This is the liquid tank of a crop-spraying drone: 10 L of pesticide mix, slung under the frame. The datum is the aircraft's vertical centreline where it meets the frame's underside, x forward. Four hanging posts come down at (±60, ±142.5). Each has a 14 mm shoulder ending 37 mm down and an 8 mm neck ending 55 mm down, where an M5 screw with a 15 mm washer closes it from below. A filler neck is welded over a 62 mm opening at (−275, 50), 37 mm down, behind the canopy. A drain neck is welded over a 42 mm opening at (−60, 32), 179 mm down. On that same level, M4 inserts 5 mm across and 6 mm long hold a pump at (40 ± 31, 36 ± 20) and a level sensor at (−50 ± 22, −44). Pressure is 0.02 bar, and landings triple the weight. 500 a year.

HDPE resists the chemicals and can be welded to the necks. I mould it rotationally: one hollow piece with no joint, from a tool that 500 a year can carry. The wall is 3 mm.

The body is 296 x 316 mm. Its straight part holds about 10.3 L. The side grooves take 0.6 L, and the floor, which falls to a flat belly at the drain, adds 1.0 L.

The liquid at three times its weight pulls about 74 N on each post. Four upright grooves, 26 mm deep, give a screwdriver room and leave an 18 mm ledge at the top. Closed pillars with 10 mm holes run through the ledges, so the posts pass without opening the tank.

A 96 mm wide spout carries the filler out behind the canopy, and its floor slopes back so that it empties. Three flutes stiffen the top. The insert seats are blind, moulded 4 mm across and then drilled to 5, because moulding alone wouldn't hold their spacing.

The model, in CadQuery:

```python
"""Tank. z = 0 is the ground under the standing aircraft, 312 mm below the frame's underside; x and y are as in the brief."""

import math
import cadquery as cq

SIDES = (1, -1)
QUARTERS = ((1, 1), (-1, 1), (-1, -1), (1, -1))
TANK_X, TANK_Y, TANK_R, TANK_WALL, TANK_EDGE, TANK_DRAFT = 148, 158, 24, 3, 8, 1
TANK_TOP, TANK_LOW = 275, 153
BELLY_X, BELLY_Y, BELLY_Z = 95, 66, 133
GROOVE_X, GROOVE_MOUTH, GROOVE_ROOT, GROOVE_DEPTH, GROOVE_EDGE, LEDGE_Z = 60, 64, 30, 26, 6, 257
TOP_RIB, TOP_RIB_DEPTH, TOP_RIB_XS = (260, 24), 5, (-100, 0, 100)
HANGER_Y = 142.5
HANGER_HOLE_D = 10
FILLER_X = -275
FILLER_Y = 50
FILLER_D = 70
SPOUT_W, SPOUT_NOSE_Z, SPOUT_ROOT_Z = 96, 240, 185
SUMP_AT = (-60, 32)
SUMP_D = 50
NECK_WALL = 6
NECK_SPIGOT = 2
INSERT_D = 5
INSERT_HOLE_L = 7
INSERT_CORE_D = 4
PUMP_X = 40
PUMP_FOOT_Y = 36
PUMP_HOLES = (62, 40)
LEVEL_AT = (-50, -44)
LEVEL_HOLES = (-22, 22)


def tan(angle):
    return math.tan(math.radians(angle))


HANGER_HOLES = [(x * GROOVE_X, y * HANGER_Y) for x, y in QUARTERS]


def tank_spout(inset):
    """The filler's beak at the tail, its floor sloping back into the tank."""
    nose, root = FILLER_X - SPOUT_W / 2, -TANK_X + 2 * TANK_R
    r = SPOUT_W / 2 - inset
    fall = (SPOUT_NOSE_Z - SPOUT_ROOT_Z) / (-TANK_X - nose)

    def floor_z(x):
        return SPOUT_NOSE_Z - fall * (x - nose) + inset * math.hypot(1, fall)

    below = (
        cq.Workplane("XZ")
        .polyline([
            (nose - 10, floor_z(nose - 10)),
            (root + 10, floor_z(root + 10)),
            (root + 10, BELLY_Z),
            (nose - 10, BELLY_Z),
        ])
        .close()
        .extrude(200, both=True)
    )
    return (
        cq.Workplane("XY", origin=(0, 0, TANK_LOW))
        .moveTo(root, FILLER_Y - r)
        .lineTo(FILLER_X, FILLER_Y - r)
        .threePointArc((FILLER_X - r, FILLER_Y), (FILLER_X, FILLER_Y + r))
        .lineTo(root, FILLER_Y + r)
        .close()
        .extrude(TANK_TOP - inset - TANK_LOW)
        .cut(below)
        .edges("not |Z")
        .filter(lambda e: e.Center().x < root - 1)
        .fillet(TANK_EDGE - inset)
    )


def tank_groove(inset):
    """An upright groove in the side, under the ledge by which the tank hangs."""
    flare = (GROOVE_MOUTH - GROOVE_ROOT) / 2 / GROOVE_DEPTH
    root, past = TANK_Y - GROOVE_DEPTH, GROOVE_DEPTH + 10
    return (
        cq.Workplane("XY", origin=(0, 0, BELLY_Z))
        .polyline([
            (-GROOVE_ROOT / 2, root),
            (GROOVE_ROOT / 2, root),
            (GROOVE_ROOT / 2 + flare * past, root + past),
            (-GROOVE_ROOT / 2 - flare * past, root + past),
        ])
        .close()
        .offset2D(inset + (LEDGE_Z - BELLY_Z) * tan(TANK_DRAFT), "intersection")
        .extrude(LEDGE_Z + inset - BELLY_Z, taper=TANK_DRAFT)
        .edges()
        .filter(lambda e: e.Center().z > TANK_LOW and e.Center().y < root + past - 5)
        .fillet(3 + inset)
    )


def flute(radius):
    half, mid = (TOP_RIB[0] - TOP_RIB[1]) / 2, radius * math.sqrt(0.5)
    return (
        cq.Workplane("XY")
        .moveTo(0, -half - radius)
        .threePointArc((mid, -half - mid), (radius, -half))
        .lineTo(radius, half)
        .threePointArc((mid, half + mid), (0, half + radius))
        .close()
        .revolve(360, (0, 0), (0, 1))
    )


PUMP_SCREWS = [(PUMP_X + x * PUMP_HOLES[0] / 2, PUMP_FOOT_Y + y * PUMP_HOLES[1] / 2) for x, y in QUARTERS]
LEVEL_SCREWS = [(LEVEL_AT[0] + x, LEVEL_AT[1]) for x in LEVEL_HOLES]
INSERT_SEATS = PUMP_SCREWS + LEVEL_SCREWS


def pins(points, z, d, length):
    """Upright cylinders standing on z."""
    return cq.Workplane("XY", origin=(0, 0, z)).pushPoints(points).circle(d / 2).extrude(length)


def rounded(x, y, r, z):
    return cq.Sketch().rect(2 * x, 2 * y).vertices().fillet(r).moved(cq.Location((0, 0, z)))


def on_groove_mouth(edge):
    c = edge.Center()
    return abs(abs(c.x) - GROOVE_X) < 40 and (abs(c.y) > 150 or (abs(c.y) > 125 and c.z < TANK_LOW + 10))


def tank_body(inset):
    """The tank as a solid; with an inset, the room inside it."""
    lean = (TANK_TOP - TANK_LOW) * tan(TANK_DRAFT)
    body = (
        cq.Workplane("XY")
        .placeSketch(
            rounded(TANK_X - inset, TANK_Y - inset, TANK_R - inset, TANK_TOP - inset),
            rounded(TANK_X - lean - inset, TANK_Y - lean - inset, TANK_R - inset, TANK_LOW + 0.8 * inset),
            rounded(BELLY_X, BELLY_Y, TANK_R / 2, BELLY_Z + inset),  # the floor falls to a flat belly
        )
        .loft(ruled=True)
        .edges()
        .filter(lambda e: e.BoundingBox().zlen < 1 and e.Center().z > TANK_LOW - 1)
        .fillet(TANK_EDGE - inset)
    )

    groove = tank_groove(inset)
    for side in SIDES:
        for turn in (0, 180):
            body = body.cut(groove.rotate((0, 0, 0), (0, 0, 1), turn).translate((side * GROOVE_X, 0, 0)))
    body = body.edges().filter(on_groove_mouth).fillet(GROOVE_EDGE - inset)

    # the corner where the spout leaves the tail wall
    spout_joint = cq.selectors.BoxSelector(
        (-TANK_X - 1, FILLER_Y - SPOUT_W / 2 - 1, TANK_LOW),
        (-TANK_X + 6, FILLER_Y + SPOUT_W / 2 + 1, TANK_TOP - TANK_EDGE),
    )
    body = body.union(tank_spout(inset)).edges(spout_joint).fillet(TANK_WALL + inset)

    # flutes that keep the top flat
    rib = flute((TOP_RIB[1] ** 2 / 4 + TOP_RIB_DEPTH ** 2) / 2 / TOP_RIB_DEPTH + inset)
    rib_z = TANK_TOP + (TOP_RIB[1] ** 2 / 4 - TOP_RIB_DEPTH ** 2) / 2 / TOP_RIB_DEPTH
    for x in TOP_RIB_XS:
        body = body.cut(rib.translate((x, 0, rib_z)))

    # closed pillars through the ledges
    body = body.cut(pins(HANGER_HOLES, LEDGE_Z - 5, HANGER_HOLE_D + 2 * inset, TANK_TOP - LEDGE_Z + 10))

    # blind, cored bosses for the inserts
    body = body.cut(pins(INSERT_SEATS, BELLY_Z, INSERT_CORE_D + 2 * inset, INSERT_HOLE_L))
    return body.cut(
        cq.Workplane("XY", origin=(0, 0, BELLY_Z + INSERT_HOLE_L))
        .pushPoints(INSERT_SEATS)
        .sphere(INSERT_CORE_D / 2 + inset)
    )


FILLER_SEAT = cq.Plane((FILLER_X, FILLER_Y, TANK_TOP), (1, 0, 0), (0, 0, 1))
SUMP_SEAT = cq.Plane((*SUMP_AT, BELLY_Z), (1, 0, 0), (0, 0, -1))
TANK_OPENINGS = [(FILLER_SEAT, FILLER_D - 2 * (NECK_WALL - NECK_SPIGOT)), (SUMP_SEAT, SUMP_D - 2 * (NECK_WALL - NECK_SPIGOT))]

tank = tank_body(0).cut(tank_body(TANK_WALL))
for seat, d in TANK_OPENINGS:
    tank = tank.cut(cq.Workplane(seat).circle(d / 2).extrude(-(TANK_WALL + 1)))
tank = tank.cut(pins(INSERT_SEATS, BELLY_Z, INSERT_D, INSERT_HOLE_L))

result = tank
```
